Each side beam of a robot's floor track needs a true seat for a linear rail on its outer face. Heights are from the floor.

The beam is a steel tube, 2,700 long, with a 16 mm wall. Its face is flat from 50 to 210 high, but bowed by a millimetre or two. The rail is 45 wide and 2,670 long, with its centre line 82 high and its base 9 mm out from the beam's face. It has 26 M12 screws at 105 pitch, centred on the beam, which reach 24 mm past the rail's base.

The carriages are 171 long and 86 wide, and run 10 mm clear of the rail's base plane. Each presses down with up to 14 kN, across the rail. We need 600 pads a year.

The rail hangs on a vertical face, so its load acts sideways on it. Screws alone would have to hold that by friction, so the pad needs a shoulder under the rail.

I take S355 flat bar, 60 × 15, and weld it on before any machining, because welding would pull a finished seat out of true. A 6 mm cut then takes out the beam's bow and leaves the seat 9 mm thick.

Below the rail a shoulder 9.5 mm wide and 6 mm high remains. One carriage loads it with 14,000 / (171 × 6) = 14 MPa. It stays 4 mm clear of the carriages.

The bar covers 50 to 110 mm in height. It starts where the beam's face becomes flat, and the seat is open at the top, so the cutter runs out freely.

The M12 threads go through pad and beam wall together, 9 + 16 = 25 mm, enough for the screws' 24.

CAD program (CadQuery, mm):

```python
"""Rail pad, lying on its back: x runs along the beam, y is the height from the floor, and z = 0 is the beam's outer face."""

import cadquery as cq

PAD_T, SEAT_CUT = 15, 6
RAIL_PAD = (50, 110)
RAIL_Z = 82
RAIL_W = 45
RAIL_LENGTH = 2670
RAIL_HOLES = [105 * (k - 12.5) for k in range(26)]

RAIL_SPOTS = [(y, RAIL_Z) for y in RAIL_HOLES]
RAIL_SEAT = (RAIL_Z - RAIL_W / 2, RAIL_PAD[1])
PAD_SEAT = PAD_T - SEAT_CUT
m = 12

pad = (
    cq.Workplane("YZ")
    .polyline([
        (RAIL_PAD[0], 0),
        (RAIL_PAD[1], 0),
        (RAIL_SEAT[1], PAD_SEAT),
        (RAIL_SEAT[0], PAD_SEAT),
        (RAIL_SEAT[0], PAD_T),
        (RAIL_PAD[0], PAD_T),
    ])
    .close()
    .extrude(RAIL_LENGTH / 2, both=True)
)
holes = cq.Workplane("XY").pushPoints(RAIL_SPOTS).circle(m / 2).extrude(PAD_T)

result = pad.cut(holes)
```
